This gear slows a small motor by at least 5:1 and turns the screw of a door-lock actuator. It is driven by a nylon pinion of 11 teeth, module 0.5, 20° pressure angle and profile shift +0.4, at 17 mm centres, and it is pressed on a knurled 3 mm axle against a collar 5 mm across. With the collar's rear face as zero and rearward positive, the pinion's face runs from −0.4 to 7.6 mm, a bearing block ends at −1.1 mm and another bearing starts at 9.2 mm; the housing leaves a radius of 15.2 mm. Its teeth take 37 N at the worst stop, and it must neither bind nor rattle out of mesh between −40 and 80 °C in a damp door. The plant builds 200,000 a year.

Module 0.5 on 17 mm centres leaves 57 teeth for the wheel, a ratio of 5.18:1. A profile shift of −0.4 answers the pinion's and keeps those centres. The tips then reach a radius of 14.55 mm, 0.65 mm inside the housing.

A wheel this large would swell and bind if it were nylon, so it is injection moulded in acetal, which takes up little water. The teeth are thinned for 0.1 mm of backlash and have roots 1.35 modules deep, which leaves room for heat and damp.

The 8 mm face matches the pinion. Behind the teeth a rim, a 1.8 mm web in the middle of the face and a 7.6 mm hub avoid thick plastic that would sink and pull the teeth out of round. The bore of 2.95 mm grips the knurled axle, and a countersink on the collar side leads it on.

The part in FreeCAD (millimetres):

```python
"""Wheel. Pressed on the axle up to its collar, whose rear face lies at z = 47.1; z points rearward."""

import FreeCAD as App
import Part
from FreeCAD import Vector
from math import acos, cos, degrees, pi, radians, sin, tan

WALL = 1.8
SLIP = 0.1
FLOAT = 0.3
POCKET_L = 6.4
POCKET_Y = 41
BLOCK_Y = (POCKET_Y - POCKET_L / 2 - WALL, POCKET_Y + POCKET_L / 2 + WALL)
MODULE = 0.5
WHEEL_TEETH = 57
SHIFT = 0.4
DEDENDUM = 1.35
BACKLASH = 0.1
GEAR_Y = 50.7
WHEEL_W = 8
WHEEL_WEB = 1.8
WHEEL_RIM_R = 12
HUB_R = 3.8
WHEEL_BORE = 2.95
AXLE_D = 3
THRUST_L = 1
JOURNAL_Y = (BLOCK_Y[0] - SLIP, BLOCK_Y[1] + SLIP)
HUB_Y = (JOURNAL_Y[1] + THRUST_L, GEAR_Y + WHEEL_W / 2)


def polar(r, angle):
    return Vector(r * cos(radians(angle)), r * sin(radians(angle)), 0)


def lobed(count, flank, root):
    """A ring of teeth, one on +x; a flank is an arc through three (radius, angle) points."""
    ring = []
    for k in range(count):
        rise, fall, following = ([polar(r, 360 * n / count + way * a) for r, a in flank] for n, way in ((k, -1), (k, 1), (k + 1, -1)))
        ring += [
            Part.Arc(rise[0], rise[1], rise[2]).toShape(),
            Part.Arc(rise[2], polar(flank[-1][0], 360 * k / count), fall[2]).toShape(),
            Part.Arc(fall[2], fall[1], fall[0]).toShape(),
            Part.Arc(fall[0], polar(root, 360 * (k + 0.5) / count), following[0]).toShape(),
        ]
    return Part.Face(Part.Wire(ring))


def gear(teeth, shift, backlash=0):
    # A spur outline of 20 degrees with round roots; each flank is an arc through three points of the involute
    pitch, pressure = MODULE * teeth / 2, radians(20)
    base, root, tip = pitch * cos(pressure), pitch - (DEDENDUM - shift) * MODULE, pitch + (1 + shift) * MODULE
    half = (MODULE * (pi / 2 + 2 * shift * tan(pressure)) - backlash) / (2 * pitch) + tan(pressure) - pressure
    low = max(base, root + 0.45 * MODULE)
    return lobed(teeth, [(r, degrees(half - tan(acos(base / r)) + acos(base / r))) for r in (low, (low + tip) / 2, tip)], root)


wheel = gear(WHEEL_TEETH, -SHIFT, BACKLASH).extrude(Vector(0, 0, WHEEL_W))
wheel = wheel.translated(Vector(0, 0, GEAR_Y - WHEEL_W / 2))
recess = WHEEL_W - WHEEL_WEB
for z in (GEAR_Y - WHEEL_W / 2, GEAR_Y + WHEEL_W / 2):
    wheel = wheel.cut(Part.makeCylinder(WHEEL_RIM_R, recess, Vector(0, 0, z - recess / 2)))

start = Vector(0, 0, HUB_Y[0])
hub = Part.makeCylinder(HUB_R, HUB_Y[1] - HUB_Y[0], start)
bore = Part.makeCylinder(WHEEL_BORE / 2, WHEEL_W, start)
sink_r = AXLE_D / 2 + FLOAT
sink = Part.makeCone(sink_r, 0, sink_r / tan(radians(60 / 2)), start)
wheel = wheel.fuse(hub).removeSplitter().cut(bore).cut(sink)

result = wheel
Part.show(result)
```
